- Holds down a 16 kg battery in a warehouse robot. The battery stands on pads, and two dowels 10 mm high keep it from sliding; this part only stops it from hopping off them.
- Datum: two trays at one level, on either side. The battery is 234 mm wide between them, and its top is 103.2 mm above them.
- M5 threads lie under the trays' holes, 132 mm either side of the middle.
- Plugs on the battery's sides leave a band 37 mm wide for the part to pass.
- A foam strip, 100 x 25 x 10 mm, goes between it and the battery.
- Technicians remove it to change the battery.
- 1,500 a year.

The dowels take the push of braking, so a light strap over the top is enough. It is a hat shape, laser-cut from 1.9 mm mild steel, bent four times and zinc plated.

The strap is 30 mm wide and passes between the plugs with about 3.5 mm on each side. Inside, it is 236 mm wide, 1 mm clear of the battery at each side, so it drops on without scraping.

Its top stands 110 mm above the trays. That leaves 6.8 mm over the battery for 10 mm of foam: the 3.2 mm squeeze takes up the spread in battery height and stops rattle.

The feet turn outward to 142 mm from the middle, and each has one 6.6 mm hole at 132. The wide holes let M5 screws find their threads although a bent part varies. Two screws free the battery.

The part in build123d (millimetres):

```python
"""Battery strap."""

from build123d import *

THIN = 1.9
WEB = 4.76
CLEARANCE = {3: 3.4, 4: 4.5, 5: 5.5, 6: 6.6, 8: 9, 10: 11}
SIDES = (1, -1)
PAD_Z = 36
CASTER_X = 200
CASTER_Y = 315
TOWER_Z = 108
TOWER_SCREW_R = 68
BATTERY = (234, 150, 180)
STRAP_W = 30
STRAP_FOOT = 142
STRAP_SCREW_X = CASTER_X - TOWER_SCREW_R
TRAY_Z = TOWER_Z + WEB
STRAP_PAD_T, STRAP_SQUEEZE = 10, 3.2
STRAP_HALF, STRAP_H = BATTERY[0] / 2 + 1, PAD_Z + BATTERY[2] + STRAP_PAD_T - STRAP_SQUEEZE - TRAY_Z
CUT = Mode.SUBTRACT
STANDING = (Align.CENTER, Align.CENTER, Align.MIN)
MIDDLE = [(0, 0)]
STRAP_HOLES = [(s * STRAP_SCREW_X, CASTER_Y) for s in SIDES]


def rounds(d, z0, z1, at=MIDDLE, mode=Mode.ADD):
    with Locations(*at), Locations((0, 0, z0)):
        Cylinder(d / 2, z1 - z0, align=STANDING, mode=mode)


def holes(d, z0, z1, at=MIDDLE):
    rounds(d, z0, z1, at, CUT)


half, top = STRAP_HALF, STRAP_H
with BuildPart() as strap:
    with BuildSketch(Plane.XZ) as section:
        Polygon((0, top), (half, top), (half, 0), (STRAP_FOOT, 0), (STRAP_FOOT, THIN), (half + THIN, THIN), (half + THIN, top + THIN), (0, top + THIN), align=None)
        for corner, r in (((half, top), THIN), ((half + THIN, THIN), THIN), ((half, 0), 2 * THIN), ((half + THIN, top + THIN), 2 * THIN)):
            fillet(section.vertices().sort_by_distance((*corner, 0))[0], r)
        mirror(about=Plane.YZ)
    extrude(amount=STRAP_W / 2, both=True)
    holes(CLEARANCE[6], 0, THIN, [(x, 0) for x, _ in STRAP_HOLES])

result = strap.part
```
